Design the frame's long side member for an indoor transport cart: two per cart, 300 a year. Datum: mid-length, inner face of the member's upright plane; heights from the floor.

- Cross walls, 3 mm thick, meet it at x ±236, with tabs 20 high at heights 75 and 130.
- Rocker pins of 16 mm sit at x ±180, height 85. Each loads it with up to 1,200 N.
- A 170 mm wheel turns about x 0, height 85, between 12 and 58 mm outboard, and comes off sideways. Its 58 mm bearing barrel crosses the plane, enters from below and moves 10 mm up and down.
- Casters swing up to height 95 beyond x ±245.
- The skin screws on 66 mm outboard, at height 149, x ±198, ±320 and ±352. A cover lies on it at height 188.5, with M4 screws at x ±150, 32.5 outboard.
- Scanners stand across the plane at two diagonally opposite corners of the cart, from x 300 outward, base at 134. Each one's bracket sits on the outer face, with M4 screws at x 320 and 360 and a 4 mm dowel at x 340, all at height 111.
- Two 25 mm pillars, which help to carry the deck and its 250 kg, are welded to the inner face at x ±250, from height 140 up.
- Two 8 mm suspension bridges meet the inner face in the cart's front half, with tabs 14 wide: 280 from mid-length at height 166.5, and 62 from it at 168.6.
- Cables cross in a grommet for a 32 mm hole, also in the front half, 165 from mid-length at height 154.
- On the right-hand member a brake resistor sits on the outer face, with M4 screws at height 112, 95 and 155 from mid-length toward the scanner.

The member has to hold pins, skin and cover in one line, so I fold it from 3 mm S235: laser cut, three faces and two bends, no tooling. An upright web carries the pins, a top flange 66 wide carries the cover, and a lip down to height 138 takes the skin's screws. Pin pressure is 1,200/(16 x 3) = 25 MPa.

The openings follow what moves. The barrel's slot is open below, 76 wide and up to height 135, which leaves 9 at each side and 21 above. The lip is cut away over 160, because the wheel is 133 wide at height 138 when it slides off. Beyond x ±241.5 the web stops at 98, over the casters.

Tab slots and pin holes are the same at both ends, so one piece, turned half round, serves both sides. Its single scanner notch then falls at opposite corners by itself. Windows in the web save weight.

The model, in CadQuery:

```python
"""Side rail."""

import math
import cadquery as cq

WIDTH = 600
BODY_Z = 190
SKIN = 1.5
FRAME = 3
PLATE = 8
RELIEF = 4
FRAME_Z = BODY_Z - SKIN
SIDE_SCREW_X, SIDE_SCREW_Z = (-352, -320, -198, 198, 320, 352), 149
COVER_SCREW_X, COVER_SCREW_Y = (-150, 150), 265  # on the side rails
PILLAR_X, PILLAR_Y = 250, 220
PILLAR_D = 25
BULKHEAD_X = PILLAR_X - PILLAR_D / 2 - FRAME
RAIL_Y = PILLAR_Y + PILLAR_D / 2
RAIL_X, RAIL_FOOT_Z, RAIL_LIP_Z, WHEEL_WAY, CASTER_WAY_Z = 368, 55, 138, 160, 98
TAB_W = 20
TAB_PLAY = 0.4
TAB_Z = (75, 130)
MOTOR_WAY = 76
MOTOR_WAY_Z = 135
END_TRAY_X = BULKHEAD_X + FRAME
WAY_D = 32
WAY_Z = 154
SIDE_WAY_X = 165
VENT_R = 10
RAIL_WINDOWS = ((-72, 114, 32, 72), (72, 114, 32, 72), (-318, 134, 70, 28))  # lightening: x, z, length, height
PIVOT_X = 180  # ahead of and behind the axle
REAR_SWING = 2
ARM_TOP = 135
ARM_BACK = 120
PIN_D = 16
BUFFER_D = 40
BUFFER_H = 20
BUFFER_SQUEEZE = 0.5
NOSE_X, LINK_X = -280, -62  # where the tabs of the two suspension bridges enter the web
BRIDGE_Z = ARM_TOP + PLATE + BUFFER_H - BUFFER_SQUEEZE
LINK_Z = ARM_BACK + PLATE + BUFFER_H - BUFFER_SQUEEZE
BRIDGE_TAB = 14
WHEEL_D = 170
AXLE_Z = WHEEL_D / 2
RESISTOR_X = 125
RESISTOR_Z = 112
RESISTOR_PITCH = 60
LIDAR_X = 340
LIDAR_SCAN = 62
SCAN_Z = 196
LIDAR_Z = SCAN_Z - LIDAR_SCAN
LIDAR_SCREW_Z = 111
LIDAR_SCREW_PITCH = 40
DOWEL_D = 4
LIDAR_SCREW_X = [LIDAR_X + s * LIDAR_SCREW_PITCH / 2 for s in (-1, 1)]
LIDAR_NOTCH_X = LIDAR_X - 44
CLINCH = {3: (4.2, 6.3, 1.5), 4: (5.4, 7.9, 2), 5: (6.4, 8.7, 2), 6: (8.7, 11, 4)}  # hole, body, height
BOTH = (-1, 1)
LINK_REACH = PIVOT_X - LINK_X + BUFFER_D / 2
STOP_BRIDGE_Z = AXLE_Z + (LINK_Z + PLATE - AXLE_Z) * math.cos(math.radians(REAR_SWING)) + LINK_REACH * math.sin(math.radians(REAR_SWING))


def holes(places, d):
    """Holes through the web at each (x, z)."""
    return cq.Workplane("XZ").pushPoints(places).circle(d / 2).extrude(FRAME)


def windows(places, length, height, radius=0):
    """Windows through the web, centred on each (x, z)."""
    window = cq.Workplane("XZ").pushPoints(places).rect(length, height).extrude(FRAME)
    return window.edges("|Y").fillet(radius) if radius else window


def make_side_rail():
    """One piece serves both sides, so the slots and ways stand at both ends."""
    lip = RAIL_Y - WIDTH / 2 + SKIN
    bend = 2 * FRAME
    rail = (
        cq.Workplane("YZ", origin=(-RAIL_X, 0, 0))
        .moveTo(0, RAIL_FOOT_Z)
        .lineTo(0, FRAME_Z - bend)
        .tangentArcPoint((-bend, FRAME_Z), relative=False)
        .lineTo(lip + bend, FRAME_Z)
        .tangentArcPoint((lip, FRAME_Z - bend), relative=False)
        .lineTo(lip, RAIL_LIP_Z)
        .lineTo(lip + FRAME, RAIL_LIP_Z)
        .lineTo(lip + FRAME, FRAME_Z - bend)
        .tangentArcPoint((lip + bend, FRAME_Z - FRAME), relative=False)
        .lineTo(-bend, FRAME_Z - FRAME)
        .tangentArcPoint((-FRAME, FRAME_Z - bend), relative=False)
        .lineTo(-FRAME, RAIL_FOOT_Z)
        .close()
        .extrude(2 * RAIL_X)
    )

    # the casters swing below
    rail = rail.cut(windows([(s * RAIL_X, 0) for s in BOTH], 2 * (RAIL_X - END_TRAY_X - RELIEF), 2 * CASTER_WAY_Z, FRAME))
    rail = rail.cut(windows([(0, 0)], MOTOR_WAY, 2 * MOTOR_WAY_Z, 30))

    # the wheel comes off through the lip
    wheel_way = (
        cq.Workplane("XY", origin=(0, lip, RAIL_LIP_Z))
        .rect(WHEEL_WAY, 8 * FRAME)
        .extrude(FRAME_Z - RAIL_LIP_Z)
        .edges("|Z").fillet(FRAME)
    )
    rail = rail.cut(wheel_way)

    rail = rail.cut(windows([(s * (BULKHEAD_X + FRAME / 2), z) for s in BOTH for z in TAB_Z], FRAME + TAB_PLAY, TAB_W + TAB_PLAY))
    bridge_tabs = [(s * x, z + PLATE / 2) for s in BOTH for x, z in ((NOSE_X, BRIDGE_Z), (LINK_X, STOP_BRIDGE_Z))]
    rail = rail.cut(windows(bridge_tabs, BRIDGE_TAB + TAB_PLAY, PLATE + TAB_PLAY))
    for x, z, length, height in RAIL_WINDOWS:
        rail = rail.cut(windows([(x, z)], length, height, VENT_R))

    # the lidar stands across the web
    rail = rail.cut(windows([(RAIL_X, FRAME_Z)], 2 * (RAIL_X - LIDAR_NOTCH_X), 2 * (FRAME_Z - LIDAR_Z + FRAME), RELIEF))
    notch_h = 2 * FRAME + RELIEF
    rail = rail.cut(
        cq.Workplane("XY")
        .box(RAIL_X - LIDAR_NOTCH_X, -lip, notch_h, centered=False)
        .translate((LIDAR_NOTCH_X, lip, FRAME_Z - notch_h))
    )

    rail = rail.cut(holes([(s * PIVOT_X, AXLE_Z) for s in BOTH], PIN_D))
    rail = rail.cut(holes([(s * SIDE_WAY_X, WAY_Z) for s in BOTH], WAY_D))
    clinch_places = [(x, LIDAR_SCREW_Z) for x in LIDAR_SCREW_X] + [(RESISTOR_X + s * RESISTOR_PITCH / 2, RESISTOR_Z) for s in BOTH]
    rail = rail.cut(holes(clinch_places, CLINCH[4][0]))
    rail = rail.cut(holes([(LIDAR_X, LIDAR_SCREW_Z)], DOWEL_D - 0.03))

    side_screws = holes([(x, SIDE_SCREW_Z) for x in SIDE_SCREW_X], CLINCH[5][0])
    rail = rail.cut(side_screws.translate((0, lip + FRAME, 0)))
    cover_screws = (
        cq.Workplane("XY", origin=(0, 0, FRAME_Z))
        .pushPoints([(x, RAIL_Y - COVER_SCREW_Y) for x in COVER_SCREW_X])
        .circle(CLINCH[4][0] / 2)
        .extrude(-FRAME)
    )
    return rail.cut(cover_screws)


result = make_side_rail()
```
